This is the spine of a rake's swinging axle frame. It hinges under the main beam at its front and carries the wheels' cross tube at its rear.

- Datum: the hinge axis. A 28.6 mm bush, 49.4 mm long, is welded in there and runs between cheeks 50.8 mm apart.
- The beam's underside is 43 mm above the axis. The frame swings through almost 70 degrees.
- The cross tube's front face is 301 mm behind the axis.
- Two side arms, 38.1 mm high, are welded on from 55 to 113 mm behind it.
- A crank is bolted on top by three M12 bolts, 72, 108 and 144 mm behind. These must not crush the part.
- Bumps put 1,200 N upwards on the wheels, 320 mm behind.
- Outdoors; water will get in. 3,000 a year.

I choose 44.45 mm square tube with a 3 mm wall, in S235. It leaves the bush 2.5 mm proud on each side for welding, and gives the 38.1 mm arms a 3 mm ledge above and below. At the front crank bolt the wheels' load makes 1,200 N × 248 mm = 298 N·m. Even without help from the arms, that is about 80 MPa across the holes.

The tube runs from the cross tube to 24 mm ahead of the hinge. Its corner then swings on a 33 mm radius and clears the beam.

Each crank bolt has a 13 mm hole in the top wall and a 23 mm hole in the bottom one. A sleeve enters from below and bears on the inside of the top wall, so the bolt clamps against the sleeve. An 8 mm hole underneath, near the rear, drains the tube. It is sawn and drilled in a jig.

CAD program (FreeCAD, mm):

```python
"""Centre tube."""

import FreeCAD as App
import Part
from FreeCAD import Vector

WALL, TUBE_R = 3, 5  # wall of all square tubes
M12_HOLE = 13
DRAIN, DRAIN_AT = 8, 14  # a hole at the low end of each tube that water can enter
PIVOT_HOLE = 28.972
SLEEVE_HOLE = 23
CENTRE, CENTRE_NOSE, ARM = 44.45, 24, 38.1
TRAIL = 320
CRANK_BOLTS = (-72, -108, -144)


def square_bar(size, radius, start, end):
    """A length of square bar along x, with rounded corners."""
    bar = Part.makeBox(end - start, size, size, Vector(start, -size / 2, -size / 2))
    corners = [e for e in bar.Edges if abs(e.tangentAt(e.FirstParameter).x) > 0.9]
    return bar.makeFillet(radius, corners)


def square_tube(size, start, end):
    """A length of square tube along x."""
    bore = size - 2 * WALL
    outer = square_bar(size, TUBE_R, start, end)
    inner = square_bar(bore, TUBE_R - WALL, start, end)
    return outer.cut(inner)


bottom = -CENTRE / 2
holes = [
    Part.makeCylinder(PIVOT_HOLE / 2, CENTRE, Vector(0, -CENTRE / 2, 0), Vector(0, 1, 0)),
    Part.makeCylinder(DRAIN / 2, 2 * WALL, Vector(ARM / 2 - TRAIL + DRAIN_AT, 0, bottom)),
]
for x in CRANK_BOLTS:
    holes.append(Part.makeCylinder(M12_HOLE / 2, CENTRE, Vector(x, 0, bottom)))
    holes.append(Part.makeCylinder(SLEEVE_HOLE / 2, WALL, Vector(x, 0, bottom)))

result = square_tube(CENTRE, ARM / 2 - TRAIL, CENTRE_NOSE)
for hole in holes:
    result = result.cut(hole)
result = result.removeSplitter()
Part.show(result)
```
